To clean a sweeper's dust filter, a small vibration motor shakes the sheet roof above it, and this part stiffens the narrow bridge of roof on which the motor stands. From the bridge's middle, four M5 studs rise in line at ±40 and ±112 mm. The motor's foot, 96 × 35 mm, goes over the inner two. The motor weighs 0.38 kg and shakes with 50 N at 4,000 rpm. The bridge is aluminium, 2 mm thick and 48 mm wide. A lid over it leaves 265 mm of length. The air is dusty and may reach 50 °C. One is needed per machine, 200 a year.

The motor shakes at 67 Hz, and the bar must not resonate near that. A flat 2 mm strip, 56 mm wide, on a 224 mm span has a stiffness of about 11 N/mm. With the motor on it that resonates near 25 Hz, so the motor would run through it at every start.

Turning up two 20 mm flanges makes a channel with about 170 times the stiffness, and resonance moves to some 330 Hz. Bending stress from the 50 N is then only about 7 MPa, which suits endless shaking.

The channel is 56 mm wide outside and has 48 mm of flat floor between its bends, so the 35 mm motor foot lies flat. At 260 mm it fits under the lid and reaches 18 mm past the outer studs. Four 5.5 mm holes take the studs.

It is laser cut and folded from 2 mm aluminium 5052, like the roof, with no coating.

The part in FreeCAD (millimetres):

```python
"""Shaker bar. A channel that carries the shaker across the opening over the filter."""

import FreeCAD as App
import Part
from FreeCAD import Vector

THIN = 2
CLEAR = {3: 3.4, 4: 4.5, 5: 5.5, 6: 6.6, 8: 9, 10: 11, 12: 13.5}  # clearance holes, ISO 273
SIDES = (-1, 1)  # left, right
SHAKER_BAR, SHAKER_BAR_PITCH = (260, 56, 20), 224  # its end studs stand inside the gasket of the filter


def pair(u=0, v=0, centre=(0, 0)):
    """Two points, opposite each other about centre."""
    return [(centre[0] + s * u, centre[1] + s * v) for s in SIDES]


def fold(path, t, a, b):
    """Folded channel, t thick inside the path (y, z), from a to b along X; the inner bend radius is t."""
    (y0, top), (_, bottom), (y1, _), _ = path
    inside = [(y1 - t, top), (y1 - t, bottom + t), (y0 + t, bottom + t), (y0 + t, top)]
    points = [Vector(a, y, z) for y, z in path + inside]
    sheet = Part.Face(Part.makePolygon(points + points[:1])).extrude(Vector(b - a, 0, 0))
    for z, r in ((bottom, 2 * t), (bottom + t, t)):
        bends = [e for e in sheet.Edges
                 if abs(e.CenterOfMass.x - (a + b) / 2) < 1e-3 and abs(e.CenterOfMass.z - z) < 1e-3]
        sheet = sheet.makeFillet(r, bends)
    return sheet


SHAKER_PITCH = 80
SHAKER_STUDS = pair(SHAKER_PITCH / 2) + pair(SHAKER_BAR_PITCH / 2)

x, y, h = SHAKER_BAR[0] / 2, SHAKER_BAR[1] / 2, SHAKER_BAR[2]
part = fold([(-y, h), (-y, 0), (y, 0), (y, h)], THIN, -x, x)
holes = [Part.makeCylinder(CLEAR[5] / 2, THIN + 2, Vector(u, v, -1)) for u, v in SHAKER_STUDS]

result = part.cut(holes)
Part.show(result)
```
